Where an arm tube of a multicopter meets the hub, two M5 bolts with lock nuts cross it and the spar inside. The tube is 20.6 mm wide and 34.9 mm high, with walls of only 0.8 mm; this part must spread the bolts' clamping over both side walls and brace the tube's end. From that end, the bolts lie at 10 and 32 mm, at half the tube's height. A hub plate passes about 0.6 mm from one of the narrow faces, so that face must stay bare. A hard landing pushes the tube sideways to the bolts with 400 N, 133 mm from its end. The joint is undone with hand tools when an arm is replaced. The year's quantity is 800.

Bolt heads and nuts straight on a 0.8 mm wall would dent it, and loose washers would do nothing to hold the tube's shape. A channel does both jobs in one piece.

I saw it from 6061-T6 channel, 23.8 mm wide outside with 1.5 mm walls. The 20.8 mm inside slips over the tube with less than 0.1 mm on each side, so the bolts close it without bending the legs far. Both legs are drilled in line in a jig, then the piece is tumbled and anodised.

The web lies on the narrow face away from the hub plate. The channel is 34.9 mm high with its web, so its legs end 1.5 mm short of the bare face and can't touch the plate. At 42 mm long, the bracket leaves 10 mm beyond each bolt's centre.

The part in CadQuery (millimetres):

```python
"""Root bracket."""

import cadquery as cq

CLEAR = {3: 3.4, 4: 4.5, 5: 5.3}  # clearance holes
TUBE_H = 34.925
ROOT_R = 184
ROOT_L, ROOT_W, ROOT_WALL = 42, 23.812, 1.5
ROOT_BOLTS = (194, 216)

channel = (
    cq.Workplane("YZ")
    .rect(ROOT_W, TUBE_H, centered=(True, False))
    .extrude(ROOT_L)
)
inside = (
    cq.Workplane("YZ", origin=(0, 0, ROOT_WALL))
    .rect(ROOT_W - 2 * ROOT_WALL, TUBE_H, centered=(True, False))
    .extrude(ROOT_L)
)
bolts = (
    cq.Workplane("XZ")
    .pushPoints([(r - ROOT_R, ROOT_WALL + TUBE_H / 2) for r in ROOT_BOLTS])
    .circle(CLEAR[5] / 2)
    .extrude(ROOT_W, both=True)
)
bracket = channel.cut(inside).cut(bolts)

result = bracket
```
